Body of a 500 g sumo robot; one a year. It carries everything and takes 5 N pushes. Millimetres: x from middle, y rearward, z from floor.

- Combs: x to ±48.5, back face y -30, z to 14; tongues under z 4.2 back to y -21.5; M2.5 at x ±7, ±30, y -26.
- Tyres: Ø49.6, inner faces x ±19, axle y 18.8, z 24.8. Motor flanges 37 x 20 x 2.5, seated at x ±15.5, M3 14 either side of axle; cans Ø17, terminals to x ±0.7.
- Bar axis y -24, z 26.7: motor Ø12 x 34 from x -39.8, pin Ø2 opposite. Arms 9.5 wide, outside x ±40, stop 102° forward.
- Motor-terminal cover: 30 wide, M2 at x ±12, z 34.6.
- Battery 25 x 46.5 x 8, y 11, plug above; hatch 35.6 x 2.5, M2.5 at (±13, -16.8), (±10, 38.7).
- Floor sensors: Ø3 pairs, 5.5 apart, (±41.7, -27), (0, 38.7).
- Board posts: M3, (±31, -14.4), (±11, 37.5), z 38.6.

It must back off the ring's rim.

For one body I mill ABS from 38 mm plate: light, and firm enough for threads. In plan it is a T. The front is 97 mm wide; the tail is 36 mm, which leaves 1 mm to each tyre.

A rebate in front locates the combs. Oblong recesses 2.5 mm deep locate the motor flanges and stop them turning, and 18 mm bores leave air round the cans. The bar's motor slides into a 12 mm bore from the left, under two set screws. Corner notches clear the arms, and their ledge at z = 20.3 is the bar's stop.

The battery lies in a pocket from below, with a deeper bay for its plug. About 1.6 mm of wall remains between the battery pocket and the motor bores, 0.9 mm between the bay and those bores, and 1.2 to 1.7 mm between the bay and the room for the bar motor's terminals. That last skin sets the floor of the terminals' room at z = 22: with the floor at z = 21 it would be only 0.2 to 0.7 mm, too thin to mill, and would tear. The floor can't go much higher, as the lead on the motor's lower terminal reaches down to about z = 23. The underside rises 3 degrees toward the tail, so no step hooks on the rim. Sensors enter from below up to a shoulder, and their leads rise through 4 mm holes. Two 16 mm blind holes take weight off the front.

The model, in CadQuery:

```python
"""Body."""

from math import radians, tan
import cadquery as cq

SIDES = (-1, 1)
PITCH = {2: 0.4, 2.5: 0.45, 3: 0.5}  # ISO metric coarse
LEAD_IN = 0.3
SET_M = 2.5  # the set screws over the bar's motor
COMB_BACK = -21.5
COMB_H = 14
WEB_Y, TONGUE_Z = -30, 4.2  # the web bears on the body's front, and a low tongue reaches under the body
SLOTS, SLOT_W, TINE, OUTER_TINE = 4, 9.9, 1.6, 2.5
HALF_W = SLOTS * (TINE + SLOT_W) + OUTER_TINE
RAKE = 3
COMB_SCREW_X = (7, 30)
COMB_SCREW_Y = -26
COMB_THREAD = 8
PLATE, BOTTOM = 38, 0.6
TOP = BOTTOM + PLATE
FRONT, SHOULDER, REAR = -31.5, -7, 43
TAIL_X = 18  # half the width between the wheels
NOTCH_X, NOTCH_Y, LEDGE, NOTCH_R = 39.8, -17.6, 20.3, 3.2
REBATE_Y, REBATE_Z = COMB_BACK + 0.2, COMB_H + 0.1
WAY_X, WAY_Y, WAY_Z = 3.5, (-14.5, 28), 16.5  # wire way down the middle
WELL_X, WELL_Y, WELL_Z = 4.3, (-27.5, -8), 22  # room for the drop motor's terminals; its floor leaves at least 1.2 mm over the bay
POCKET_R = 3.2
HOLLOW_X, HOLLOW_Z, HOLLOW_D, HOLLOW_DEEP = 27.3, 20, 16, 9.5  # takes weight off the sliding front
BELLY = cq.Location((0, REBATE_Y, BOTTOM), (1, 0, 0), RAKE) * cq.Location((0, -REBATE_Y, 0))
HATCH_T = 2.5
HATCH_THREAD = 6.5
HATCH_SCREWS = [(s * x, y) for x, y in ((13, -16.8), (10, 38.7)) for s in SIDES]  # unequal pairs, so that the hatch fits one way only
CELL_T = 4
CELL_GAP = 1
CELL_ROOM_X, CELL_ROOM_Y, CELL_ROOM_H = 14, (-13, 35), HATCH_T + CELL_GAP + 2 * CELL_T
BAY_X = 7
BAY_Y = (-16.5, 10.5)
BAY_H = 19.5
COVER_X, COVER_BACK, COVER_LOW = 15, -13.5, 32.2
COVER_TOP_T = 1.6
COVER_FRONT_T = 2
COVER_R = 2.2
COVER_SCREW_X = 12
COVER_SCREW_Z = 34.6
COVER_THREAD = 4.8
EYES = [(-41.7, -27), (41.7, -27), (0, 38.7)]  # the front ones look through the combs' tongues
EYE_APART = 5.5
EYE_BORE = 3.9
EYE_SEAT = 9.5
EYE_LEG_HOLE = 3.4
DUCT_W, DUCT_H, DUCT_Z, DUCT_END = 10, 6.4, 14.4, -28.5  # takes a front sensor's leads back under the ledge
EYE_WAY, EYE_WAY_Y = 4, -12  # where they rise
EYE_HOLES = [(x + s * EYE_APART / 2, y) for x, y in EYES for s in SIDES]
EYE_WAYS = [(x, max(y, EYE_WAY_Y)) for x, y in EYE_HOLES]
BAR_Y, BAR_Z = -24, 26.7
PIN_IN = 29
PIN_SEAT = 2.05
PIN_SCREW_X = 33
DROP_L = 34
DROP_SEAT = 12
DROP_WAY = 9
DROP_SCREW_X = (-33, -18.5)
TYRE_D = 49.6
AXLE_Y = 18.8
AXLE_Z = TYRE_D / 2
MOTOR_WAY = 18
FLANGE_L, FLANGE_W, FLANGE_T, FLANGE_PLAY = 37, 20, 2.5, 0.1
MOUNT_SCREW_R = 14
MOUNT_THREAD = 8.5
MOUNT_X = TAIL_X - FLANGE_T
BOARD_W = 96.5
BOARD_D = 63.5
BOARD_Y = 12.85
CORNER_INSET = 4.5
CORNERS = [(s * (BOARD_W / 2 - CORNER_INSET), BOARD_Y + t * (BOARD_D / 2 - CORNER_INSET)) for t in SIDES for s in SIDES]
POSTS = [(s * x, y) for x, y in ((31, CORNERS[0][1]), (11, 37.5)) for s in SIDES]
STACK_THREAD = 7.5


def bore(start, way, d, depth):
    """A flat-bottomed hole, as a solid to cut."""
    return cq.Solid.makeCylinder(d / 2, depth, cq.Vector(start), cq.Vector(way))


def tap_drill_depth(m, thread):
    return thread + 1.6 * PITCH[m]


def tapped(start, way, m, thread):
    """A blind thread, and the tapping drill's hole beyond it, as a solid to cut."""
    core, depth = m - PITCH[m], tap_drill_depth(m, thread)
    end = cq.Vector(start) + cq.Vector(way) * depth
    tip = cq.Solid.makeCone(core / 2, 0, core / 2 / tan(radians(70)), end, cq.Vector(way))
    return bore(start, way, m, thread).fuse(bore(start, way, core, depth), tip).clean()


def lead_in(start, way, d):
    """The chamfer at the mouth of a bore, as a solid to cut."""
    return cq.Solid.makeCone(d / 2 + LEAD_IN, d / 2, LEAD_IN, cq.Vector(start), cq.Vector(way))


def panel(u, v, radius=0):
    """A rectangular sketch between two pairs of coordinates."""
    sketch = cq.Sketch().push([(sum(u) / 2, sum(v) / 2)]).rect(abs(u[1] - u[0]), abs(v[1] - v[0])).reset()
    return sketch.vertices().fillet(radius) if radius else sketch


belly = cq.Plane(BELLY)
base = cq.Workplane("XY", origin=(0, 0, BOTTOM))
body = (
    base.placeSketch(panel((-HALF_W, HALF_W), (FRONT, SHOULDER))).extrude(PLATE)
    .union(base.placeSketch(panel((-TAIL_X, TAIL_X), (SHOULDER, REAR))).extrude(PLATE))
)

# rebate that locates the combs
for back, height in ((WEB_Y, REBATE_Z), (REBATE_Y, TONGUE_Z)):
    body = body.cut(cq.Workplane("YZ").placeSketch(panel((FRONT, back), (0, height))).extrude(HALF_W, both=True))

# the underside rises to the rear
body = body.cut(cq.Workplane(belly).rect(4 * HALF_W, 4 * HALF_W).extrude(-PLATE))

for s in SIDES:
    # notch for the bar's arm
    body = body.cut(
        cq.Workplane("YZ", origin=(s * NOTCH_X, 0, 0))
        .placeSketch(panel((FRONT - 2 * NOTCH_R, NOTCH_Y), (LEDGE, TOP + 2 * NOTCH_R), NOTCH_R))
        .extrude(s * (HALF_W - NOTCH_X))
    )
    # recess that locates and clocks the motor mount
    body = body.cut(
        cq.Workplane("YZ", origin=(s * MOUNT_X, AXLE_Y, AXLE_Z))
        .slot2D(FLANGE_L + FLANGE_PLAY, FLANGE_W + FLANGE_PLAY)
        .extrude(s * FLANGE_T)
    )
    body = body.cut(bore((s * MOUNT_X, AXLE_Y, AXLE_Z), (-s, 0, 0), MOTOR_WAY, MOUNT_X))  # air all round the motor's can
    for t in SIDES:
        body = body.cut(tapped((s * MOUNT_X, AXLE_Y + t * MOUNT_SCREW_R, AXLE_Z), (-s, 0, 0), 3, MOUNT_THREAD))
    body = body.cut(bore((s * HOLLOW_X, SHOULDER, HOLLOW_Z), (0, -1, 0), HOLLOW_D, HOLLOW_DEEP))
    for x in COMB_SCREW_X:
        body = body.cut(tapped((s * x, COMB_SCREW_Y, TONGUE_Z), (0, 0, 1), 2.5, COMB_THREAD))

seat = ((-NOTCH_X, BAR_Y, BAR_Z), (1, 0, 0))  # 12 mm drop motor
pin = ((NOTCH_X, BAR_Y, BAR_Z), (-1, 0, 0))
body = (
    body.cut(bore(*seat, DROP_SEAT, DROP_L))
    .cut(bore(*seat, DROP_WAY, NOTCH_X))
    .cut(lead_in(*seat, DROP_SEAT))
    .cut(bore(*pin, PIN_SEAT, NOTCH_X - PIN_IN))
    .cut(lead_in(*pin, PIN_SEAT))
    .cut(tapped((PIN_SCREW_X, BAR_Y, TOP), (0, 0, -1), 3, TOP - BAR_Z))
)
for x in DROP_SCREW_X:
    body = body.cut(bore((x, BAR_Y, TOP), (0, 0, -1), SET_M, TOP - BAR_Z))

# the front cover lies flush on top
body = body.cut(
    cq.Workplane("XY", origin=(0, 0, TOP))
    .placeSketch(panel((-COVER_X, COVER_X), (FRONT - 2 * COVER_R, COVER_BACK), COVER_R))
    .extrude(-COVER_TOP_T)
)
# and in front
body = body.cut(
    cq.Workplane("XZ", origin=(0, FRONT, 0))
    .placeSketch(panel((-COVER_X, COVER_X), (COVER_LOW, TOP + 2 * COVER_R), COVER_R))
    .extrude(-COVER_FRONT_T)
)
for s in SIDES:
    body = body.cut(tapped((s * COVER_SCREW_X, FRONT + COVER_FRONT_T, COVER_SCREW_Z), (0, 1, 0), 2, COVER_THREAD))

for x, y, z in ((WELL_X, WELL_Y, WELL_Z), (WAY_X, WAY_Y, WAY_Z)):
    body = body.cut(cq.Workplane("XY", origin=(0, 0, z)).placeSketch(panel((-x, x), y, POCKET_R)).extrude(PLATE))

# channel for the battery hatch
body = body.cut(
    cq.Workplane(belly).placeSketch(panel((-TAIL_X, TAIL_X), (COMB_BACK, REAR + 1))).extrude(HATCH_T, both=True)
)
for x, y, height in ((CELL_ROOM_X, CELL_ROOM_Y, CELL_ROOM_H), (BAY_X, BAY_Y, BAY_H)):
    body = body.cut(cq.Workplane(belly).placeSketch(panel((-x, x), y, POCKET_R)).extrude(height))
for x, y in HATCH_SCREWS:
    body = body.cut(tapped(belly.toWorldCoords((x, y, HATCH_T)), belly.zDir, 2.5, HATCH_THREAD))

# the sensors go in from below, up to a shoulder
body = (
    body.cut(cq.Workplane("XY").pushPoints(EYE_HOLES).circle(EYE_BORE / 2).extrude(EYE_SEAT))
    .cut(cq.Workplane("XY").pushPoints(EYE_HOLES).circle(EYE_LEG_HOLE / 2).extrude(DUCT_Z))
    .cut(cq.Workplane("XY", origin=(0, 0, DUCT_Z)).pushPoints(EYE_WAYS).circle(EYE_WAY / 2).extrude(TOP - DUCT_Z))
)
body = body.cut(
    cq.Workplane("XZ", origin=(0, SHOULDER, 0))
    .pushPoints([(x, DUCT_Z) for x, _ in EYES[:2]])
    .slot2D(DUCT_W, DUCT_H)
    .extrude(SHOULDER - DUCT_END)
)
for x, y in POSTS:
    body = body.cut(tapped((x, y, TOP), (0, 0, -1), 3, STACK_THREAD))

result = body
```
